Through a hatch in an analyzer's right side the operator looks at the syringe and valves, and reaches them. The opening in the steel cover is 108 wide and 222 high, with 3 mm corners. A finger notch widens it by 25 at the front edge, 101 high and about at mid-height. The hinge line is vertical, 7.8 in from the opening's rear edge and 9.5 behind the cover's outer face. Two fixed brackets with 4.25 mm holes stand on it, their facing sides 221 apart, and one is fitted after the hatch. It must swing 90°. A magnet 6 in diameter and 3 thick, glued inside at mid-height, meets a steel post 87.4 from the hinge line; the post's end stands 1 outboard of that line. 400 a year.

I want to see a leak without opening anything, so the hatch is smoked polycarbonate, which is also tough enough for thin pivots. Moulding makes pane, ears and pins in one piece.

The pane is 220.4 × 106.4 mm, which leaves 0.8 mm all round the opening but for the notch, where a finger gets behind the free edge. It is 3 mm thick. With the magnet on the post, its inner face lies 4 mm and its outer face 7 mm outboard of the hinge line. At the rear it curls round that line with a 7 mm radius, so the edge turns in place and keeps its gap. At about 90° the pane's square corners meet the opening's round ones, which stop it.

An ear at each end carries a 4 mm pin that stands out 3 mm, with 0.25 mm of play in the bracket's hole and 0.3 mm at each end. The ears have a slanted edge up to the pane, because the mould parts through the pins and must climb from there. Edges have 0.7° of draft.

CAD program (CadQuery, mm):

```python
"""Side hatch. The origin lies on the hinge line at mid-height; x points up along that line, y forward to the free edge, z out of the case."""

import math
import cadquery as cq

HATCH = (337, 445, 235, 457)
DOOR_T, DOOR_GAP, DOOR_CURL, DOOR_PIN, DOOR_EAR, DOOR_STAND = 3, 0.8, 7, 4, 3, 10  # curl: pivot to face; stand: pivot to the sheet behind
MOULD_DRAFT = 0.7


def inner(opening):
    a0, a1, b0, b1 = opening
    return a1 - a0 - 2 * DOOR_GAP, b1 - b0 - 2 * DOOR_GAP


HATCH_LEAF = inner(HATCH)[::-1]


def tan(degrees):
    return math.tan(math.radians(degrees))


def door_form(size):
    """A door's outside, filled down to its pivot's level."""
    half, edge, lean = size[0] / 2, size[1] - DOOR_CURL, DOOR_CURL * tan(MOULD_DRAFT)
    back, front = -2 * DOOR_CURL, edge + 0.2
    sides = (
        cq.Sketch()
        .push([(0, (back + front) / 2)])
        .rect(size[0], front - back)
        .reset()
        .vertices(">Y")
        .fillet(3)
    )
    return (
        cq.Workplane("YZ")
        .moveTo(-DOOR_CURL, -1)
        .lineTo(-DOOR_CURL, 0)
        .tangentArcPoint((0, DOOR_CURL), relative=False)
        .lineTo(edge - lean, DOOR_CURL)
        .lineTo(edge, 0)
        .lineTo(edge, -1)
        .close()
        .extrude(half, both=True)
        .faces(">Z")
        .edges(">Y")
        .fillet(1)
        .intersect(cq.Workplane("XY").placeSketch(sides).extrude(DOOR_CURL, taper=MOULD_DRAFT))
    )


DOOR_EAR_R = DOOR_PIN / 2 + 1.5
DOOR_EAR_EDGE = ((DOOR_EAR_R * 1.4, -DOOR_EAR_R), (DOOR_EAR_R * 2.4, DOOR_CURL - DOOR_T + 1))  # an ear's slanted edge, up which the mould's parting climbs to the pane
size = HATCH_LEAF

half, under, lean = size[0] / 2, DOOR_CURL - DOOR_T, tan(MOULD_DRAFT)
ear_r, (heel, root) = DOOR_EAR_R, DOOR_EAR_EDGE

ear_sides = (
    cq.Workplane("XZ")
    .polyline([
        (half - DOOR_EAR - lean * DOOR_CURL, DOOR_CURL),
        (half - DOOR_EAR + lean * DOOR_CURL, -DOOR_CURL),
        (half - lean * DOOR_CURL, -DOOR_CURL),
        (half, 0),
        (half - lean * DOOR_CURL, DOOR_CURL),
    ])
    .close()
    .extrude(DOOR_STAND, both=True)
)
pin = cq.Workplane("YZ", origin=(half - 1, 0, 0)).circle(DOOR_PIN / 2).extrude(4)
ear = (
    cq.Workplane("YZ", origin=(half - 2 * DOOR_EAR, 0, 0))
    .polyline([(-ear_r, under + 1), (-ear_r, -ear_r), heel, root])
    .close()
    .extrude(2 * DOOR_EAR)
    .faces("<Z")
    .edges("|X")
    .fillet(ear_r - 0.01)
    .intersect(ear_sides)
    .union(pin)
)

hollow = (
    cq.Workplane("YZ")
    .moveTo(-under, -1)
    .lineTo(-under, 0)
    .tangentArcPoint((0, under), relative=False)
    .lineTo(2 * size[1], under)
    .lineTo(2 * size[1], -1)
    .close()
    .extrude(half + 1, both=True)
)
leaf = door_form(size).cut(hollow).union(ear).union(ear.mirror("YZ"))

result = leaf
```
